A clamping plate has a 20 H7 bore in the middle of its top, 4.5 mm deep with a 0.5 mm chamfer at the rim, which machinists use to find the centre with a lever indicator or a 3 mm probe ball. This part is a coloured marker on the floor of that bore. It must leave at least 2 mm of straight wall free above it and must not touch the wall in a way that disturbs the measurement. It carries no load, but coolant and chips lie on it and are blown off at each change of fixture. Production is 1,000 plates a year, one marker each.

Only colour, fit and resistance to coolant matter, so this is a simple disc of aluminium 6061-T6, turned from bar and anodised red.

At 1.5 mm thick it leaves 3 mm of the bore's depth. The rim's chamfer takes 0.5 mm of that, so 2.5 mm of straight wall remains for the indicator or the probe ball. A diameter of 19.8 mm gives 0.1 mm of play a side: the disc drops in without scraping the ground wall and centres itself closely enough for a marker.

It is bonded to the floor, so it needs no hole or screw head to collect chips. The upper edge has a 0.3 mm chamfer; the lower edge stays square.

The model, in CadQuery:

```python
"""Centre disc."""

import cadquery as cq

PLAY = 0.1  # a side, in the bore
EDGE = 0.3  # broken edges
CENTRE_D = 20
DISC_T = 1.5
DISC_D = CENTRE_D - 2 * PLAY

disc = (
    cq.Workplane("XY")
    .circle(DISC_D / 2)
    .extrude(DISC_T)
    .faces(">Z")
    .edges()
    .chamfer(EDGE)
)

result = disc
```
